Inside a micro servo this gear turns freely on a 1.3 mm brass shaft at about 1,000 rpm, while the output gear stands on top of it at z = 3.45, so a thumb pressing on the output pushes through it into the boss below, 2.5 mm across, at z = 0. A 9-tooth pinion drives it from 6.0 mm away (module 0.267, 19 degrees, shift +0.25, tip 3.08 mm, root 1.93 mm, z -0.3 to 1.1), and it drives a 31-tooth wheel on that same axis (module 0.308, 21 degrees, shift -0.35, tip 9.86 mm, root 8.66 mm, z 1.1 to 3.25) with 11 N at stall. The housing's side walls are 5.08 mm from the shaft's axis, and another wheel turns just below z = -0.3. Backlash is 0.04 mm per mesh, the air may be damp and at 60 °C, and the yearly number is 500,000.

This gear is also a column. I make its pinion 3.45 mm high overall, so that the output gear rests on its end face and the thumb's push goes straight down to the boss.

The given centres and modules lead to 36 teeth on the wheel and 8 on the pinion. The wheel's tip diameter of 9.86 mm leaves 0.15 mm to the housing. Its face is 0.85 mm, which keeps 0.25 mm under the wheel above. The pinion has a profile shift of +0.35 and fully rounded roots, because it passes on 11 N with only 0.3 mm of wall between root and bore.

One moulding in PA6 does all this at 500,000 a year without cutting teeth. The bore is 1.33 mm, 0.03 mm over the shaft. Three gates, sunk in dimples 0.25 mm deep, fill the wheel evenly and leave the underside flat where it runs on the boss.

The model, in build123d:

```python
"""Gear 2. The output gear stands on it, so a push on the output goes through it into the boss below."""

import math
from collections import namedtuple
from build123d import *

LEAD_IN = 0.15
DECK = 15.1  # the floor that carries the boss, as a height over the servo's base, like each _Z below
RUN_PLAY = 0.03
END_FLOAT = 0.15
Teeth = namedtuple("Teeth", "count tip_d root_d")
Stage = namedtuple("Stage", "centres toward pressure_angle shift pinion wheel")
STAGE_2 = Stage(6.0, 0, 19, 0.25, Teeth(9, 3.08, 1.93), Teeth(36, 9.86, 8.82))
STAGE_3 = Stage(6.0, 180, 21, 0.35, Teeth(8, 3.24, 1.96), Teeth(31, 9.86, 8.66))
BACKLASH = 0.04  # more than damp teeth swell
FACE_1 = 0.7
FACE_2 = 0.85
FACE_3 = 2.15
GAP_1 = 0.3
GAP_2 = 0.25
GAP_3 = 0.2
DIMPLE_D = 1.0
DIMPLE_DEPTH = 0.25
DIMPLES = 3
WHEEL_GATE_R = 2.3
POT_SHAFT_D = 1.3
GEAR_1_Z = DECK + END_FLOAT
GEAR_2_Z = GEAR_1_Z + FACE_1 + GAP_1
GEAR_3_Z = GEAR_2_Z + FACE_2 + GAP_2
OUTPUT_Z = GEAR_3_Z + FACE_3 + GAP_3
POT_SHAFT_BORE = POT_SHAFT_D + RUN_PLAY
UP = (Align.CENTER, Align.CENTER, Align.MIN)


def polar(radius, degrees):
    return radius * math.cos(math.radians(degrees)), radius * math.sin(math.radians(degrees))


def involute_teeth(stage, teeth, shift, phase):
    """The outline of a spur gear, with the middle of one tooth at the angle phase. Each gap ends in one full round, tangent to both flanks."""
    alpha = math.radians(stage.pressure_angle)
    module = 2 * stage.centres / (stage.pinion.count + stage.wheel.count)
    count, tip, root = teeth.count, teeth.tip_d / 2, teeth.root_d / 2
    base = module * count / 2 * math.cos(alpha)
    half_at_pitch = (math.pi / 2 + 2 * shift * math.tan(alpha) - BACKLASH / module / 2) / count

    def slope(radius):
        return math.acos(min(base / radius, 1))

    def half_tooth(radius):
        return math.degrees(half_at_pitch + math.tan(alpha) - alpha - math.tan(slope(radius)) + slope(radius))

    def round_bottom(radius):
        """How deep the round reaches that leaves the flanks at that radius."""
        gap = math.radians(180 / count - half_tooth(radius))
        return radius * (math.cos(gap) - math.sin(gap) * math.tan(math.pi / 4 - (gap + slope(radius)) / 2))

    foot = root
    for _ in range(20):
        foot += (root - round_bottom(foot)) / 2
    radii = [foot + (tip - foot) * (k / 6) ** 1.5 for k in range(7)]
    rising = [polar(r, -half_tooth(r)) for r in radii]
    falling = [polar(r, half_tooth(r)) for r in reversed(radii)]
    with BuildLine(mode=Mode.PRIVATE) as tooth:
        Spline(*rising)
        ThreePointArc(rising[-1], (tip, 0), falling[0])
        Spline(*falling)
        ThreePointArc(falling[-1], polar(root, 180 / count), polar(foot, 360 / count - half_tooth(foot)))
    with BuildSketch() as s:
        add(Face(Wire([edge.rotate(Axis.Z, phase + 360 * k / count) for k in range(count) for edge in tooth.edges()])))
    return s.sketch


def pinion_teeth(stage):
    """A pinion turns a tooth toward its wheel."""
    return involute_teeth(stage, stage.pinion, stage.shift, stage.toward)


def wheel_teeth(stage):
    """A wheel turns a gap toward its pinion."""
    return involute_teeth(stage, stage.wheel, -stage.shift, stage.toward + 180 + 180 / stage.wheel.count)


def dimples(radius):
    """A ring of recesses in a gear's underside."""
    with BuildSketch() as s:
        with PolarLocations(radius, DIMPLES):
            Circle(DIMPLE_D / 2)
    return s.sketch


driven = STAGE_2
driving = STAGE_3
face = FACE_2
height = OUTPUT_Z - GEAR_2_Z
bore = POT_SHAFT_BORE

with BuildPart() as p:
    extrude(wheel_teeth(driven), amount=face)
    extrude(pinion_teeth(driving), amount=height)
    Cylinder(bore / 2, height, align=UP, mode=Mode.SUBTRACT)
    Cone(bore / 2 + LEAD_IN, bore / 2, LEAD_IN, align=UP, mode=Mode.SUBTRACT)
    extrude(dimples(WHEEL_GATE_R), amount=DIMPLE_DEPTH, mode=Mode.SUBTRACT)

result = p.part
```
